Stones must not fly out of the front or back of our rotary mower, so a curtain of chains hangs at each end. Design the rail that carries one curtain; the same rail fits both ends, 600 a year.

Measure from the deck's end edge, at its underside, 129 mm above the ground.
- Four M6 studs point down from the deck, 30 mm in from the edge, at y ±70 and ±200.
- Two M5 screws for the body shell pass up through the rail, 12 mm in, at y ±150.
- The deck's skirts have their inner faces at y ±265 and stop at the edge.
- 25 chains, 21.5 mm apart, have links of 4 mm wire, 27 long and 14 wide. They must swing freely outside the deck.
- In front, a toe guard is clamped under the rail on the same studs, and a recovery loop 88 mm wide takes 850 N forward, 15 mm above the datum.

Reach no more than 40 mm past the edge.

The rail is one strip of 3 mm S235, laser cut and bent once. A flat of 40 mm lies under the deck and takes the studs and the shell's screws in 6.6 mm holes. It is notched to y ±261, which leaves 4 mm to each skirt.

Past the deck's edge the strip turns down at 45 degrees into a lip 20 mm wide and 536 long. Each chain's top link is welded under this lip: 14 mm of it lies against the steel, and the rest stands out far enough for the next link to swing. The lip also stiffens the strip between its studs.

The recovery pull bends the lip. With the loop standing about halfway down it, 850 N acts 22 mm above the middle of the sheet there. Counting only the 88 mm behind the loop, that gives 18,700 / 132 = 142 MPa, under two thirds of the yield strength.

CAD program (build123d, mm):

```python
"""Chain rail."""

import math
from build123d import *

def sin(degrees):
    return math.sin(math.radians(degrees))


def cos(degrees):
    return math.cos(math.radians(degrees))


def tan(degrees):
    return math.tan(math.radians(degrees))


SIDES = (-1, 1)
CLEAR = {3: 3.4, 4: 4.5, 5: 5.5, 6: 6.6, 8: 9, 10: 11}  # clearance holes, ISO 273 medium
CORNER_RELIEF = 0.5
SIDE_Y = 268
FLANGE = 23
FLANGE_TAPER = 18
FOOT_LINE = 12
END_FOOT_Y = 150
PLATE = 3  # thickness of deck and rail, and the inner radius of their bends
RAIL_FLAT, RAIL_OUT, RAIL_LIP, RAIL_SLOPE = 40, 3, 20, 45  # under the deck, past its end, the lip's width and slope
RAIL_STUD_IN, RAIL_STUD_YS = 30, (-200, -70, 70, 200)


def outward(wall):
    """The outer normal of a wall whose corners run anticlockwise."""
    return sum((a.cross(b) for a, b in zip(wall, wall[1:] + wall[:1])), Vector()).normalized()


def flange(wall, edge, depth=FLANGE, taper=FLANGE_TAPER, way=None):
    """A wall that is folded from one edge of another: square inward, or along way."""
    a, b = wall[edge], wall[(edge + 1) % len(wall)]
    way, along = Vector(way).normalized() if way else -outward(wall), (b - a).normalized()
    return [b, a, a + way * depth + along * taper, b + way * depth - along * taper]


def fold(walls, t, back=0, radii=None):
    """Folded sheet: walls are outer faces drawn to their sharp corners. Each wall is bent from the first one that shares
    an edge with it, at an inner radius of t (or radii[its number]); other shared edges are open corner seams."""
    normals = [outward(w) for w in walls]
    edges = [list(zip(w, w[1:] + w[:1])) for w in walls]
    inset, bends = [[back] * len(w) for w in walls], {}
    for k in range(len(walls)):
        for j in range(k):
            for m, (a, b) in enumerate(edges[j]):
                for n, (c, d) in enumerate(edges[k]):
                    if (a - d).length + (b - c).length > 1e-3:
                        continue
                    angle, r = normals[j].get_angle(normals[k]), (radii or {}).get(k, t)
                    if k in bends:
                        inset[j][m] = inset[k][n] = t * tan(angle / 2) + 2 * back
                    else:
                        reach = r + t if normals[j].cross(normals[k]).dot(b - a) > 0 else -r
                        inset[j][m] = inset[k][n] = abs(reach) * tan(angle / 2)
                        bends[k] = (j, m, n, angle, reach)
    flats = []
    for wall, normal, sides, steps in zip(walls, normals, edges, inset):
        ways, flat = [(b - a).normalized() for a, b in sides], []
        for i, corner in enumerate(wall):
            turn = ways[i - 1].cross(ways[i]).dot(normal)
            flat.append(corner + (ways[i] * steps[i - 1] - ways[i - 1] * steps[i]) / turn)
        flats.append(flat)
        plane = Plane(flat[0], ways[0], normal)
        with BuildSketch(plane) as outline:
            Polygon(*[tuple(plane.to_local_coords(p))[:2] for p in flat], align=None)
        extrude(outline.sketch, amount=t, dir=-normal, clean=False)
    bent = {(j, m) for j, m, *_ in bends.values()}
    for k, (j, m, n, angle, reach) in bends.items():
        a, b = flats[j][m], flats[j][(m + 1) % len(flats[j])]
        along = (b - a).normalized()
        ends = sorted((flats[k][i % len(flats[k])] - a).dot(along) for i in (n, n + 1))
        relief = [CORNER_RELIEF * ((j, (m + i) % len(flats[j])) in bent) for i in SIDES]
        start, end = max(relief[0], ends[0]), min((b - a).length - relief[1], ends[1])
        with BuildSketch(Plane(a, along, normals[j].cross(along))) as section:
            with Locations((start, 0)):
                Rectangle(end - start, t, align=Align.MIN)
        revolve(section.sketch, Axis(a - normals[j] * reach, normals[j].cross(normals[k])), angle)


def pierce(places, d, depth):
    """Round holes that reach depth to each side of their places."""
    with Locations(*places):
        Cylinder(d / 2, 2 * depth, mode=Mode.SUBTRACT)


flat = [Vector(x, y) for x, y in ((-RAIL_FLAT, -SIDE_Y), (RAIL_OUT, -SIDE_Y), (RAIL_OUT, SIDE_Y), (-RAIL_FLAT, SIDE_Y))]
with BuildPart() as rail:  # origin under the deck's end
    fold([flat, flange(flat, 1, RAIL_LIP, 0, (cos(RAIL_SLOPE), 0, -sin(RAIL_SLOPE)))], PLATE)
    with Locations(*[(0, b * SIDE_Y, 0) for b in SIDES]):  # it lies between the skirts
        Box(RAIL_FLAT, 2 * (2 * PLATE + 1), 3 * PLATE, align=(Align.MAX, Align.CENTER, Align.CENTER), mode=Mode.SUBTRACT)
    pierce([(-RAIL_STUD_IN, y) for y in RAIL_STUD_YS] + [(-FOOT_LINE, b * END_FOOT_Y) for b in SIDES], CLEAR[6], PLATE)

result = rail.part
```
